- Closes the open underside of a robot's base, carries its controller and takes up the controller's heat.
- Datum: column axis, X to the rear.
- It lies in a recess 5 mm deep: a circle of 81 mm radius joined to a tail 129 mm wide that ends at X 133 with 12 mm corners. Nothing may reach below the base.
- Threads in the base: M3 at (-63.5, ±42.5), (5, ±76.5) and (122, ±57). A foam gasket inside them pushes back lightly.
- Controller: four M3 studs, 3 mm long, at X -8 and 84, Y ±32; 12 W steady.
- Braking resistor: M3 screws at (-54.7, -19.85) and (-33.3, 19.85); bursts of 1,080 W for 0.22 s.
- Earth tab: M3 screw at (112, 0), needing bare metal.
- 200 a year, indoors, splashes.

A flat plate does all of this, so it is laser cut from 3 mm 5052 sheet and needs no tool of its own. The seven M3 threads are drilled and tapped in a jig.

Aluminium spreads the heat. One burst of 1,080 W x 0.22 s is 238 J. The plate weighs about 230 g and takes up roughly 205 J/K, so it warms by little more than 1 K. The bare surface also gives the earth tab its contact.

The thickness suits both sides. It gives the 3 mm studs six turns of thread, and it leaves 2 mm of the recess below the plate. A button head of 1.65 mm fits in that.

The outline follows the recess with 0.4 mm of play all round. Six 3.4 mm holes take the screws into the base.

The part in CadQuery (millimetres):

```python
"""Carrier plate."""

import cadquery as cq

THREAD = {  # pitch, clearance hole, head diameter, key, length of thread in a blind hole
    2: (0.4, 2.4, 3.8, 1.5, 5), 2.5: (0.45, 2.9, 4.5, 2, 6), 3: (0.5, 3.4, 5.5, 2.5, 7), 4: (0.7, 4.5, 7, 3, 8), 5: (0.8, 5.5, 8.5, 4, 10), 6: (1, 6.6, 10, 5, 10)}
CARRIER_R = 81
CARRIER_W = 64.5
CARRIER_L = 133
CARRIER_T = 3
CARRIER_CORNER = 12
CARRIER_SCREWS = [(x, side * y) for x, y in ((-63.5, 42.5), (5, 76.5), (122, 57)) for side in (1, -1)]
STACK_X = 38
STACK_HOLES = (92, 64)
EARTH_SCREW = (112, 0)
RESISTOR_X = -44
RESISTOR_HOLES = [(-10.7, -19.85), (10.7, 19.85)]


def keyhole(radius, half, long, corner, gap, thickness):
    """A circle round the column's axis, joined to a tail with rounded corners, all drawn in by the gap."""
    tail = (
        cq.Workplane("XY")
        .box(long - gap, 2 * (half - gap), thickness, centered=(False, True, False))
        .edges("|Z")
        .fillet(corner - gap)
    )
    return cq.Workplane("XY").circle(radius - gap).extrude(thickness).union(tail)


STACK_POSTS = [(x * STACK_HOLES[0] / 2, y * STACK_HOLES[1] / 2) for x in (1, -1) for y in (1, -1)]
CARRIER_THREADS = [(STACK_X + x, y) for x, y in STACK_POSTS] + [(RESISTOR_X + x, y) for x, y in RESISTOR_HOLES] + [EARTH_SCREW]


def make_carrier_plate():
    """Closes the base from below, and takes up the controller's heat."""
    return (
        keyhole(CARRIER_R, CARRIER_W, CARRIER_L, CARRIER_CORNER, 0.4, CARRIER_T)
        .faces(">Z")
        .workplane(origin=(0, 0, 0))
        .pushPoints(CARRIER_SCREWS)
        .hole(THREAD[3][1])
        .faces(">Z")
        .workplane(origin=(0, 0, 0))
        .pushPoints(CARRIER_THREADS)
        .hole(3)
    )


result = make_carrier_plate()
```
